Water that gets past the edge of the cabinet's door must run down outside the opening and never reach the switchgear. Please design the upright piece that does this on each side; horizontal pieces of the same section meet it at the corners.

Sideways sizes count from the cabinet's middle. The front post's flat face begins at 343 mm. The door carries a foam seal from 343 to 353 mm, which needs a flat, continuous seat 20 mm ahead of the post's face. The door's returned edge starts at 370 mm, so stay inside that. The inner corners with the horizontal pieces lie 708 mm above and below the middle of the opening.

The squeezed foam presses with about 36 kPa. The cabinet stands indoors, in dust and occasional splashes, and has to reach IP54. Yearly need: 600.

The piece has to carry a seal 20 mm ahead of the post and leave a path for water behind it. An angle does both. Its 20 mm leg stands on the post as a wall, and its 10 mm leg points away from the opening as a lip. The lip is as wide as the seal, and 18 mm stays free behind it for the water.

I saw it from 2 mm S235 angle, stitch weld it to the post and coat it with the frame. The seam is sealed along its whole length, or water would creep in under the wall between the welds. The wall stands at 343 mm, where the post's flat begins.

Both ends are mitred at 45 degrees, so the seal's seat goes round the corners in one plane. That makes the piece 1,416 mm long at the heel and 1,436 mm at the lip's outer edge.

The foam hardly loads it. On the 8 mm overhang, 0.036 x 8 x 4 / (2² / 6) gives 1.7 MPa.

The part in FreeCAD (millimetres):

```python
"""Side gutter.

It lies along x, with x = 0 at the middle of the opening's height.
y = 0 is the heel, 343 mm from the cabinet's middle, and y points away from the opening.
z = 0 is the seal's seat, and z points back to the post's face at z = 20.
"""

import FreeCAD as App
import Part
from FreeCAD import Vector

SHEET = 1.5  # thickness and inner bend radius of frame, covers and rails
FRAME_H = 1590
CHANNEL_H = 90
OPENING_Z = FRAME_H / 2 - CHANNEL_H  # half the room between two channels
SEAL_W = 10
SEAL_Z = OPENING_Z + 2 * SHEET
GUTTER_H, GUTTER_T = 20, 2


def prism(points, direction):
    return Part.Face(Part.makePolygon(points + points[:1])).extrude(direction)


half = SEAL_Z
end = half + SEAL_W

angle = prism(
    [
        Vector(-end, 0, 0),
        Vector(-end, SEAL_W, 0),
        Vector(-end, SEAL_W, GUTTER_T),
        Vector(-end, GUTTER_T, GUTTER_T),
        Vector(-end, GUTTER_T, GUTTER_H),
        Vector(-end, 0, GUTTER_H),
    ],
    Vector(2 * end, 0, 0),
)
mitre = prism(
    [
        Vector(-half, 0, 0),
        Vector(half, 0, 0),
        Vector(end, SEAL_W, 0),
        Vector(-end, SEAL_W, 0),
    ],
    Vector(0, 0, GUTTER_H),
)

result = angle.common(mitre)
Part.show(result)
```
